The front wall closes one end of an outdoor transformer's oil tank and carries the control cabinet. Heights are from the tank floor, sideways places from the wall's middle.
- It stands on the floor between side walls 784 apart. The cover's rim is level with its top edge, at 1,155.
- Four box ducts, 120 wide, 180 high and 6 thick, join it at ±340, at heights 125 and 985. Each leads to an 80 port of a radiator.
- The tap drive's pad has a 40 bore at +280, height 620. Its tapped holes go right through, and oil must not reach them.
- A channel stiffener, 120 wide and only 32 deep, stands upright at -70.
- Two cabinet brackets, 400 wide, sit at -60, heights 315 and 712.
- Pressure is 0.55 bar at the relief valve plus 1.4 m of oil: 0.67 bar at the foot.
- Hot mineral oil inside, weather from -25 to 40 °C outside.
- 200 a year.

This wall has to hold 0.67 bar, pass oil to four ducts and carry a cabinet. One flat S235 plate, 784 x 1,155, does it. Laser cutting makes outline and openings in one go, and the steel welds to its neighbours.

The widest bay runs from the stiffener's edge at -10 to the side wall at 392, so 402. As a long clamped strip, 10 thick, it sees 0.067 × 402² / (2 × 10²) = 54 MPa. A plate of 8 would stand the pressure too, at 85 MPa. I take 10 because the cabinet hangs here and the stiffener is shallow.

The four duct windows are 84 x 156 with 15 corners. Each has over twice the area of an 80 port. They are smaller than the ducts' bore, by 12 at each side and 6 above and below, so the ducts' ends land on solid metal: this plate, and the side walls' edges beyond it.

The drive's hole is 50, not 40. The 5 all round leaves room for a weld inside the tank that seals the pad's tapped holes from the oil.

The model, in FreeCAD:

```python
"""Front wall, drawn lying on its inner face: x runs sideways from its middle, y up from the tank floor, z outward. Constants that end in _Z or _ZS are heights above the ground, and FLOOR_Z is the tank floor's."""

import FreeCAD as App
import Part
from FreeCAD import Vector

BOTH = (-1, 1)
SEAL_WELD = 10  # a hole behind a pad is this much wider than its bore, for a weld that keeps the oil from the pad's tapped holes
TANK_W = 800
WALL_T = 8
FRONT_WALL_T = 10  # it carries the cabinet, and its stiffener is shallow
BASE_H = 95
FLOOR_T = 15
FLOOR_Z = BASE_H + FLOOR_T
RIM_Z = 1265
WALL_H = RIM_Z - FLOOR_Z
SIDE_X = TANK_W / 2
DUCT_W = 120
DUCT_X = SIDE_X - DUCT_W / 2
DUCT_WINDOW = (84, 156)
LOW_Z = 235
NECK_CENTRES = 860
PORT_ZS = (LOW_Z, LOW_Z + NECK_CENTRES)
TAP_X = 280
TAP_Z = 730
TAP_HOLE = 40


t = FRONT_WALL_T
hole_at = (TAP_X, TAP_Z - FLOOR_Z)
hole_d = TAP_HOLE + SEAL_WELD

width = TANK_W - 2 * WALL_T
wall = Part.makeBox(width, WALL_H, t, Vector(-width / 2, 0, 0))

w, h = DUCT_WINDOW
window = Part.makeBox(w, h, t, Vector(-w / 2, -h / 2, 0))
window = window.makeFillet(15, [e for e in window.Edges if e.BoundBox.ZLength > t / 2])

cutters = [window.translated(Vector(s * DUCT_X, z - FLOOR_Z, 0)) for s in BOTH for z in PORT_ZS]
cutters.append(Part.makeCylinder(hole_d / 2, t, Vector(*hole_at, 0)))

result = wall.cut(cutters)
Part.show(result)
```
